- Frame of a piezo rotation stage; turns a platform 6.5 mrad or more about Z, without sliding. 300 yearly.
- Datum: axis at mounting face; mm.
- Base: four M3 socket screws, 50 square, from above.
- Platform: seat Z11; spigot 3.97 x 2; M2.5 screws at X±4.5; four M3 tips, 10 square, 5.5 below seat.
- Stack with pads: 20 µm stroke, 22 long, 7 diameter, along X at Y12.5 Z7.5, front X11; M4 x 0.5 screw behind.
- Return spring: 5.5 diameter, X2.25–12.25, Y-17, Z7; 26 N.
- Covers: 57.7 octagons, corners 12.9, at Z0.5–2 and Z12–13.5; M2 screws at (±25, ±14), (±14, ±25).
- Rear, Y30 Z7.5: M6 x 0.5 bush, 4 long, X0; M3 earth, X-19.
- Board: 20 x 8.4, centre (-1, 21.4), Z4.
- Earth tag: M2, (-19, 19, 7).
- Strain gauge: 9 x 4, must bend with the turn.
- 10 N sideways on platform; -20 to 80 °C.

A 20 µm stroke must become 6.5 mrad with nothing sliding, so frame, hub, lever and flexures are one piece of 7075-T6, whose high yield suits thin leaves. It is milled from plate and anodised; the flexures are then cut by wire, so that milling never loads them. Anodising insulates: both earth threads and the faces round them must be masked, and the start holes drilled after it, or neither the earth nor the wire finds bare metal.

The stack pushes the lever 8 mm from its pivot, and a 0.3 mm link 26.5 mm from the pivot pulls the hub at 6 mm radius. That gives 20 µm x 3.31 / 6 mm = 11 mrad free. About 0.68 of it should survive the give of the parts: 7.5 mrad.

Three radial leaves, 0.3 thick, 9 high and 11.5 long, guide the hub where the frame is solid. One has room for the gauge. The hub's tail takes the spring on a peg, and meets the frame at 19 mrad before the flexures yield.

Moving metal stays 0.5 mm from both covers. Pocket corners have 1.6 mm radius or more for the cutter, and each of the four closed cuts has a start hole.

CAD program (CadQuery, mm):

```python
"""Body."""

from math import cos, radians, sin, sqrt
import cadquery as cq

SIDE, HEIGHT, CORNER, EDGE = 60, 13.5, 2, 0.2
FOOT, FOOT_H = 10, 0.5
MOUNT_PITCH, MOUNT_D, MOUNT_BORE, MOUNT_DEPTH = 50, 3.4, 6, 3.3  # for ISO 4762 M3
DRIVE_Y, DRIVE_Z = 12.5, 7.5  # line of the side hole, the preload screw and the stack
ACCESS_D, ACCESS_DEPTH = 4.2, 8
EARTH_X, EARTH_TAP, EARTH_DRILL = -19, 5, 6.5  # M3 for an earth lead
M2, M2_5, M3, M4_FINE, M6_FINE = (2, 0.4, 1.6), (2.5, 0.45, 2.05), (3, 0.5, 2.5), (4, 0.5, 3.5), (6, 0.5, 5.5)
RECESS, RECESS_CORNER, POCKET_R = 58, 13, 4.5
COVER_T = 1.5
COVER_TAP = 3.3
SCREW_OUT, SCREW_ALONG = 25, 14
COVER_SCREWS = [(i * x, j * y) for x, y in ((SCREW_OUT, SCREW_ALONG), (SCREW_ALONG, SCREW_OUT)) for i in (-1, 1) for j in (-1, 1)]
PLATFORM_T = 4
PLATFORM_TOP = 15
STEP_D = 19
SPIGOT_D = 4
LOAD_PITCH = 10  # four M3 on a square
TIP_D, TIP_DEPTH = 3.5, 6  # they go on as blind holes in the solid hub, which take long screws and their chips
FIX_PITCH = 9
FIX_TAP = 6
STACK_X = 0.5
STACK_W = 5
STACK_L = 18
PAD_D, FRONT_PAD_T, REAR_PAD_T = 7, 1.5, 2.5
SHOE_X, HEEL_X = STACK_X + STACK_L / 2 + FRONT_PAD_T, STACK_X - STACK_L / 2 - REAR_PAD_T
NEST_W, NEST_L, JAW_T, LEDGE_W = PAD_D + 0.06, 1, 0.9, 3.6  # the front pad lies on the shoe's ledge, between its jaws
LOW_LEDGE, TOP_LEDGE = FOOT_H + COVER_T, HEIGHT - COVER_T
RELIEF, CLEAR = 46.5, 0.5  # all that moves stays clear of the covers
SEAT_Z, FLOOR_Z = PLATFORM_TOP - PLATFORM_T, DRIVE_Z - PAD_D / 2
WELL_D, LEAF_Z = STEP_D + 1, (LOW_LEDGE + TOP_LEDGE) / 2
BAY, BAY_R = (-11.8, 8.3, 9.6, 26), 1.6
BOND_Z, CHANNEL_X, CHANNEL_Z = 7, -15, 10.4
POCKETS = {
    "bay for stack and wiring": (BAY, FLOOR_Z),
    "nest for the front pad": ((SHOE_X - 5, DRIVE_Y - NEST_W / 2, SHOE_X, DRIVE_Y + NEST_W / 2), FLOOR_Z),
    "relief under the rear pad": ((BAY[0], DRIVE_Y - 2.2, HEEL_X + 3.5, DRIVE_Y + 2.2), FLOOR_Z - 0.3),
    "channel for the gauge leads": ((CHANNEL_X - 2, 6, CHANNEL_X + 2, 20), CHANNEL_Z),
    "pocket for the earth screw": ((-22, 16.2, -9, 21.8), BOND_Z),
}
SLOT, WIRE_R = 0.7, 0.3
HUB, HUB_ROOM, LUG_W = 8, 11.5, 3  # the first two are half sizes
LEAF_T, LEAF_ROOT, LEAF_END = 0.3, 10.5, 22
LEAF_ANGLES = (165, 225, 315)  # radial, where the frame is solid; the first carries the gauge
LINK_R, LINK_T = 6, 0.3  # the link pulls the hub at this radius
LEVER_X, LEVER_W, LEVER_TIP, LEVER_ARM = 14.5, 7.8, 3.5, 8
HINGE_T, HINGE_L = 0.6, 1.5
PIVOT_X, PIVOT_Y = LEVER_X + LEVER_TIP + HINGE_L / 2, DRIVE_Y + LEVER_ARM
LEVER_TOP, TAPER_Y = PIVOT_Y + 1.2, 3.5
TAIL_L, TAIL_W, STOP_GAP = 22, 4.5, 0.42  # under overload the hub's tail meets the frame, 19 mrad either way
START_HOLES = [(-9.8, -4), (-5, -9.8), (10.4, -7.7), (11.5, 0)]  # one for each closed cut
SPRING_L = 10
SPRING_SEAT = 7
SPRING_X, SPRING_Y, SPRING_Z = TAIL_W / 2, -17, LEAF_Z
PEG_W, PEG_L = 2.4, 0.8  # a square peg on tail and frame stands in each end coil
SPRING_ROOM = (SPRING_X, SPRING_Y - SPRING_SEAT / 2, SPRING_X + SPRING_L, SPRING_Y + SPRING_SEAT / 2)
BOND_X = -19
BOND_Y = 19
SIDE_FACE = cq.Plane(origin=(-SIDE / 2, DRIVE_Y, DRIVE_Z), xDir=(0, 1, 0), normal=(-1, 0, 0))
REAR_FACE = cq.Plane(origin=(0, SIDE / 2, DRIVE_Z), xDir=(1, 0, 0), normal=(0, 1, 0))


def box(x0, y0, x1, y1):
    return [(x0, y0), (x1, y0), (x1, y1), (x0, y1)]


def octagon(across, corner):
    a, b = across / 2, across / 2 - corner
    return [(-b, -a), (b, -a), (a, -b), (a, b), (b, a), (-b, a), (-a, b), (-a, -b)]


def pocket(corners, floor, height=HEIGHT):
    return (
        cq.Workplane("XY", origin=(0, 0, floor))
        .polyline(box(*corners)).close()
        .extrude(height)
        .edges("|Z").fillet(BAY_R)
    )


def loop(corners):
    return cq.Wire.makePolygon([cq.Vector(x, y, 0) for x, y in corners], close=True)


def wire_cuts():
    """The four closed cuts that free hub, link and lever, before their corners are rounded."""
    back, head, anchor = LEVER_X + LEVER_W, LEVER_X + LEVER_TIP, PIVOT_X + HINGE_L / 2
    stop, foot, knee, jaw = TAIL_W / 2 + STOP_GAP, -LINK_R - LINK_T / 2, DRIVE_Y + STACK_W / 2, NEST_W / 2 + JAW_T
    rear, slant = DRIVE_Y - PAD_D / 2, radians(LEAF_ANGLES[0])
    rooms = [
        box(-HUB_ROOM, -HUB_ROOM, HUB_ROOM, rear),  # hub
        box(0, foot - SLOT, back + SLOT, HUB),  # link
        [(0, 0), (0, rear), ((LEAF_END - rear * sin(slant)) / cos(slant), rear), (LEAF_END * cos(slant), LEAF_END * sin(slant))],  # gauge
        box(SHOE_X - NEST_L - SLOT, 0, LEVER_X, DRIVE_Y + jaw + SLOT),  # shoe
        [(LEVER_X - SLOT, 0), (back + SLOT, 0), (back + SLOT, knee + SLOT), (anchor, PIVOT_Y - 1.5),
         (anchor, LEVER_TOP + SLOT), (LEVER_X - SLOT, LEVER_TOP + SLOT)],  # lever
        box(-stop, -TAIL_L - SLOT, stop, 0),  # tail
        box(*SPRING_ROOM[:3], 0),  # spring
    ]
    members = [
        octagon(2 * HUB, 2 * HUB - LEAF_ROOT * sqrt(2)),  # hub
        box(-TAIL_W / 2, -TAIL_L, TAIL_W / 2, 0),  # tail
        *[box(x - PEG_L, SPRING_Y - PEG_W / 2, x + PEG_L, SPRING_Y + PEG_W / 2) for x in SPRING_ROOM[::2]],  # pegs
        box(0, foot, back, foot + LINK_T),  # link
        [(back - LEVER_TIP, foot), (back, foot), (back, knee), (head, PIVOT_Y - 1), (head, LEVER_TOP),
         (LEVER_X, LEVER_TOP), (LEVER_X, TAPER_Y)],  # lever
        box(head, PIVOT_Y - HINGE_T / 2, anchor, PIVOT_Y + HINGE_T / 2),  # its pivot
        box(SHOE_X - NEST_L, DRIVE_Y - jaw, LEVER_X - HINGE_L, DRIVE_Y + jaw),  # shoe
        box(SHOE_X, DRIVE_Y - HINGE_T / 2, LEVER_X, DRIVE_Y + HINGE_T / 2),  # its hinge keeps bending out of the stack
    ]
    channel = LEAF_T / 2 + SLOT
    cuts = cq.Sketch()
    for corners in rooms:
        cuts = cuts.face(loop(corners))
    for angle in LEAF_ANGLES:  # each leaf in its channel
        cuts = cuts.face(loop(box(0, -channel, LEAF_END, channel)), angle=angle)
    cuts = cuts.clean()
    for angle in LEAF_ANGLES:
        cuts = cuts.face(loop(box(0, -LEAF_T / 2, LEAF_END, LEAF_T / 2)), angle=angle, mode="s")
    # the first starts on a lug, the others on corners of the hub
    cuts = cuts.face(loop(box(0, -LUG_W / 2, LEAF_ROOT, LUG_W / 2)), angle=LEAF_ANGLES[0], mode="s")
    for corners in members:
        cuts = cuts.face(loop(corners), mode="s")
    nest_x, nest_y = SHOE_X - NEST_L / 2, (NEST_W + LEDGE_W) / 4
    return (
        cuts.push([(nest_x, DRIVE_Y - nest_y), (nest_x, DRIVE_Y + nest_y)])  # clear the nest's corners
        .rect(NEST_L + 2 * CLEAR, (NEST_W - LEDGE_W) / 2)
        .reset()
        .clean()
    )


body = (
    cq.Workplane("XY")
    .polyline(octagon(SIDE, CORNER)).close()
    .extrude(HEIGHT)
    .faces(">Z").workplane(origin=(0, 0, HEIGHT))
    .rarray(MOUNT_PITCH, MOUNT_PITCH, 2, 2)
    .cboreHole(MOUNT_D, MOUNT_BORE, MOUNT_DEPTH)
    .faces(">Z").edges().chamfer(EDGE)
)
for size in ((SIDE, SIDE - 2 * FOOT), (SIDE - 2 * FOOT, SIDE)):  # leaves a foot at each corner
    body = body.cut(cq.Workplane("XY").rect(*size).extrude(FOOT_H))

# recesses for the covers
recess = (
    cq.Workplane("XY")
    .polyline(octagon(RECESS, RECESS_CORNER)).close()
    .extrude(LOW_LEDGE)
    .edges("|Z").fillet(POCKET_R)
)
body = body.cut(recess).cut(recess.translate((0, 0, TOP_LEDGE)))
relief = cq.Workplane("XY").rect(RELIEF, RELIEF).extrude(CLEAR).edges("|Z").fillet(POCKET_R)
for z in (LOW_LEDGE, TOP_LEDGE - CLEAR):
    body = body.cut(relief.translate((0, 0, z)))
for corners, floor in POCKETS.values():
    body = body.cut(pocket(corners, floor))
for way in (1, -1):  # over and under the spring's pegs
    body = body.cut(pocket(SPRING_ROOM, SPRING_Z + way * PEG_W / 2, way * HEIGHT))

# the platform's seat on the hub
seat = cq.Workplane("XY", origin=(0, 0, SEAT_Z))
body = (
    body.cut(seat.circle(WELL_D / 2).extrude(HEIGHT))
    .copyWorkplane(seat)
    .pushPoints([(0, 0)])
    .hole(SPIGOT_D)
    .pushPoints([(-FIX_PITCH / 2, 0), (FIX_PITCH / 2, 0)])
    .cboreHole(M2_5[2], M2_5[0], FIX_TAP)
    .rarray(LOAD_PITCH, LOAD_PITCH, 2, 2)
    .hole(TIP_D, TIP_DEPTH)
)

body = (
    body.copyWorkplane(cq.Workplane("XY", origin=(0, 0, HEIGHT)))
    .pushPoints(COVER_SCREWS + START_HOLES)
    .hole(M2[2])
    .pushPoints([(BOND_X, BOND_Y)])
    .hole(M2[0])
)
taps = cq.Workplane("XY").pushPoints(COVER_SCREWS).circle(M2[0] / 2).extrude(COVER_TAP)
for z in (LOW_LEDGE, TOP_LEDGE - COVER_TAP):
    body = body.cut(taps.translate((0, 0, z)))
body = (
    body.copyWorkplane(cq.Workplane(SIDE_FACE))
    .pushPoints([(0, 0)])
    .cboreHole(M4_FINE[0], ACCESS_D, ACCESS_DEPTH, SIDE / 2 + BAY[0])
    .copyWorkplane(cq.Workplane(REAR_FACE))
    .pushPoints([(0, 0)])
    .hole(M6_FINE[0], SIDE / 2 - BAY[3])
    .pushPoints([(EARTH_X, 0)])
    .cboreHole(M3[2], M3[0], EARTH_TAP, EARTH_DRILL)
)

slots = wire_cuts().vertices().fillet(WIRE_R)
body = body.cut(cq.Workplane("XY").placeSketch(slots).extrude(HEIGHT))

result = body
```
